Machine builders mark each sensor cable with printed strips, 23 mm long, 4 wide and 0.5 thick. The part carries one strip on a round polyurethane jacket of 2.6 mm, goes on by hand at any point after the plug is fitted, and must not slide along by itself; the strip has to stay in yet be replaceable. With two on every cable, 400,000 are needed a year.

It must go on sideways, since the plug already closes the cable's end, so it is a clip, moulded in PP, which bends without cracking.

The clip is 10.5 long. Its bore is 2.5 at one end and narrows with the draft to 2.3, so it squeezes the jacket by 0.1 to 0.3 and stays put. The mouth flares to 2.6 and leads through a 1.6 slit into an entry bore, then past a throat of 1.9 to 1.7, which keeps the cable in its seat. The slit runs on up to the label's case, so the legs are long enough to spring.

The case is 23 long, like the strip, with 0.7 walls and a pocket 5 x 1.8 at its ends. Two cores meet in the middle, each with 0.5° of draft. Three ramps peak there, two from above and one from below, with only 0.3 between their tips in height. The 0.5 strip has to bow to pass them, and friction holds it until it is pushed out.

The case has no window, and in white PP its 0.7 walls would hide the print. The PP is therefore clear, a clarified random copolymer without pigment, and the mould is polished where it forms the case's walls, inside and out. The strip goes in with its print away from the cable, as the clip is in the way on the other side. The two upper ramps leave 2.5 between them, through which the middle of the print is read.

The model, in CadQuery:

```python
"""Label holder."""

import cadquery as cq

DRAFT = 0.5
CABLE_D = 2.6
LABEL_L, LABEL_W, LABEL_H, LABEL_R, LABEL_Z = 23, 6.4, 3.2, 0.9, 4
CLIP_L, CLIP_W, CLIP_R, CLIP_DROP = 10.5, 4, 0.6, 3.5
LABEL_WALL, CLIP_BORE, CLIP_ENTRY_Z, MOUTH_W = 0.7, CABLE_D - 0.1, -1.6, 1.6
NIP_L, NIP_W, NIP_GAP, NIP_PITCH = 6, 0.7, 0.3, 1.6  # three ramps bow and hold a label of 23 x 4 x 0.5
UPWARD = (True, False)

foot = cq.Plane(origin=(0, 0, -CLIP_DROP), xDir=(0, 1, 0), normal=(1, 0, 0))
holder = (
    cq.Workplane(foot)
    .rect(CLIP_W, CLIP_DROP + LABEL_Z, centered=UPWARD)
    .extrude(CLIP_L)
    .edges("|X")
    .fillet(CLIP_R)
)

# slit with a flared mouth between the clip's legs
slit = (
    cq.Workplane(foot)
    .rect(MOUTH_W, CLIP_DROP + LABEL_Z - LABEL_H / 2, centered=UPWARD)
    .extrude(CLIP_L, taper=DRAFT)
)
mouth = cq.Workplane(foot).polygon(4, CABLE_D).extrude(CLIP_L, taper=DRAFT)
holder = holder.cut(slit).cut(mouth)

for z in (CLIP_ENTRY_Z, 0):  # entry and seat, which squeezes the jacket
    bore = cq.Workplane("YZ", origin=(0, 0, z)).circle(CLIP_BORE / 2).extrude(CLIP_L, taper=DRAFT)
    holder = holder.cut(bore)

# the label's case, in clear PP with polished walls, through which the print is read
sleeve = (
    cq.Workplane("YZ", origin=(0, 0, LABEL_Z))
    .rect(LABEL_W, LABEL_H)
    .extrude(LABEL_L)
    .edges("|X")
    .fillet(LABEL_R)
)
holder = holder.union(sleeve)

for x, inward in ((0, 1), (LABEL_L, -1)):  # label pocket, drafted from both ends
    pocket = (
        cq.Workplane(cq.Plane(origin=(x, 0, LABEL_Z), xDir=(0, 1, 0), normal=(inward, 0, 0)))
        .rect(LABEL_W - 2 * LABEL_WALL, LABEL_H - 2 * LABEL_WALL)
        .extrude(LABEL_L / 2, taper=DRAFT)
    )
    holder = holder.cut(pocket)

root = LABEL_H / 2 - LABEL_WALL
for y, side in ((-NIP_PITCH, 1), (0, -1), (NIP_PITCH, 1)):
    nip = (
        cq.Workplane("XZ", origin=(LABEL_L / 2, y, LABEL_Z))
        .polyline([(0, side * NIP_GAP / 2), (NIP_L / 2, side * root), (-NIP_L / 2, side * root)])
        .close()
        .extrude(NIP_W / 2, both=True)
    )
    holder = holder.union(nip)

result = holder
```
